The back of a 1,810 mm antenna dish is to be stiffened along nine radii, by at least a tenth in bending close to its hub, where the load of launch is greatest. The dish is a sandwich of two 0.8 mm aluminium skins on a 15 mm core. Its back skin has a flat middle out to a radius of 100 mm and then rises as a paraboloid, in 23 straight steps of 35 mm in radius, to 320 mm at the rim; the hub's flange ends at 120 mm radius, and a deck lies 27 mm behind the flat middle. The stiffener is bonded on, sees vacuum and full sunlight, and should add next to no mass. Nine a year.

A strip standing on edge gives the most stiffness for its mass, and cut from flat sheet it can have the dish's curve along one side without any bending. So each rib is a curved strip of 5052 sheet, 2 mm thick and 6 mm high, laser-cut and painted.

At 135 mm radius each rib serves a strip of dish 94 mm wide. The two skins there give about 9,400 mm⁴, and the rib, 11 mm from the sandwich's middle, raises that by some 15 %. At the rim, where the strip is 630 mm wide, it adds only 2 to 3 %, but little load arrives there.

It starts at 135 mm, clear of the hub's flange, and runs to the rim. A gap of 0.1 mm under it is left for adhesive. Using the dish's own metal, it grows and shrinks with it between sun and shadow.

CAD program (FreeCAD, mm):

```python
"""Dish rib, lying flat: X runs out along the radius and Y along the dish's axis, from the middle of the back skin's face on the core."""

import FreeCAD as App
import Part
from FreeCAD import Vector

DISH_D = 1810
DISH_DEPTH = 320
DISH_T = 0.8
DISH_FLAT_D = 200
DISH_BORE = 40
DISH_STEPS = 23
RIB_T = 2
RIB_H = 6
UP = Vector(0, 0, 1)
Z = Vector(0, 0, 1)


def flat(points):
    """A face of that polygon."""
    return Part.Face(Part.makePolygon([*points, points[0]]))


def other_face(points, thickness):
    """The corners of a sheet's second face, where the metal lies to the left of the first."""
    lefts = [Z.cross(b - a).normalize() for a, b in zip(points, points[1:])]
    return [p + (a + b) * (thickness / (1 + a.dot(b))) for p, a, b in zip(points, [lefts[0], *lefts], [*lefts, lefts[-1]])]


def dish_height(r):
    """The back skin's face on the core, a paraboloid, above its flat middle."""
    return DISH_DEPTH * (r * r - DISH_FLAT_D ** 2 / 4) / (DISH_D ** 2 / 4 - DISH_FLAT_D ** 2 / 4)


DISH_MANDREL = [Vector(DISH_BORE / 2, 0, 0), *(Vector(r, dish_height(r), 0) for r in (DISH_FLAT_D / 2 + (DISH_D - DISH_FLAT_D) / 2 * k / DISH_STEPS for k in range(DISH_STEPS + 1)))]

inner, outer = (other_face(DISH_MANDREL[::-1], DISH_T + 0.1 + h)[:-2] for h in (0, RIB_H))
rib = flat(inner + outer[::-1]).extrude(UP * RIB_T)

result = rib
Part.show(result)
```
